Forty a year are needed of the plate that closes a wafer robot's column and steadies its lift screw. Datum: column axis, y to the back, z = 0 on top of the column's back wall.

- Back wall: x ±108, y 90 to 110.
- A sheet cover wraps the sides and front: inner faces at x ±108 and y -118, front corners radius 30, top edge at z 15.
- A tube 100 across slides 270 through the plate on the axis, without touching. Air is drawn down round it, to keep the drives' dust inside.
- The lift screw, at (-78, 0), ends in a 12 x 32 x 10 ball bearing at z 0 to 10. It must slide endways under a wave spring 31.5 across, 2 high when fitted, 60 N.
- Two M8 eye bolts enter the wall at (±45, 100) to lift the 45 kg robot. Their shanks are 30 long, to reach 15 into the wall through a plate of 15; a common M8 eye bolt has only 13. They are put in only for lifting.
- Moving parts come up to z -4.5. The arm passes at z 17, from 148 out.

This plate is a lid and a bearing housing in one, milled from 6061-T6 and anodised. Its outline fills the sheet cover.

It is 15 thick. The back corners lie 154 from the axis, under the arm's path, and 15 leaves 2 there.

The tube's hole is 102, a gap of 1 all round: no contact, and only a narrow way for air. The bearing's seat is 32.03 across, so that the outer ring can slide. It is 12 deep from below, for 10 of bearing and 2 of spring, and the 3 left above takes the spring's 60 N. Both bores are cut from below in one set-up, which fixes the 78 between them.

Two M6 screws hold the plate to the wall. Their holes have 0.3 of play a side, so the plate can settle on the bearing before they are tightened. Two 9 mm holes pass the eye bolts, which pull on the wall itself.

CAD program (OpenSCAD, mm):

```openscad
// Column top. Heights count from the floor: the top of the back wall, z = 0 in the brief, is z = 780 here.

$fn = 192;
eps = 0.01;

// Screw sizes: [thread, diameter]
CLEARANCE_D = [[6, 6.6], [8, 9]];
HEAD_D = [[6, 10], [8, 13]];

BEARING_6201 = [12, 32, 10];
BOND = 0.03;
COLUMN_X = 108;
COLUMN_Y = [-118, 110];
COLUMN_R = 30;
SPINE_Y = [90, COLUMN_Y[1]];
COLUMN_TOP_Z = [780, 795];
SPINE_TOP_SCREW_D = 6;
SPINE_TOP_SCREW_X = 85;
SPINE_TOP_GRIP = 8;
ROBOT_EYE_BOLT_D = 8;  // put in only for lifting
ROBOT_EYE_BOLT_X = 45;
BALL_SCREW_X = -78;
FLOAT_SPRING = [26, 31.5, 2];  // bore, outside, fitted height
QUILL_D = 100;

top_t = COLUMN_TOP_Z[1] - COLUMN_TOP_Z[0];
screw_y = (SPINE_Y[0] + SPINE_Y[1]) / 2;

module column_outline() {
    hull() {
        for (x = [-1, 1] * (COLUMN_X - COLUMN_R))
            translate([x, COLUMN_Y[0] + COLUMN_R])
                circle(r = COLUMN_R);
        translate([-COLUMN_X, SPINE_Y[0]])
            square([2 * COLUMN_X, SPINE_Y[1] - SPINE_Y[0]]);
    }
}

module through_hole(d) {
    translate([0, 0, -eps])
        cylinder(d = d, h = top_t + 2 * eps);
}

translate([0, 0, COLUMN_TOP_Z[0]])
difference() {
    linear_extrude(top_t)
        column_outline();

    // Quill
    through_hole(QUILL_D + 2);

    // Ball screw bearing and its float spring
    translate([BALL_SCREW_X, 0, -eps])
        cylinder(d = BEARING_6201[1] + BOND, h = BEARING_6201[2] + FLOAT_SPRING[2] + eps);

    // Counterbored screws into the spine
    for (x = [-1, 1] * SPINE_TOP_SCREW_X)
        translate([x, screw_y, 0]) {
            through_hole(lookup(SPINE_TOP_SCREW_D, CLEARANCE_D));
            translate([0, 0, SPINE_TOP_GRIP])
                cylinder(d = lookup(SPINE_TOP_SCREW_D, HEAD_D) + 1, h = 10);
        }

    // Eye bolts
    for (x = [-1, 1] * ROBOT_EYE_BOLT_X)
        translate([x, screw_y, 0])
            through_hole(lookup(ROBOT_EYE_BOLT_D, CLEARANCE_D));
}
```
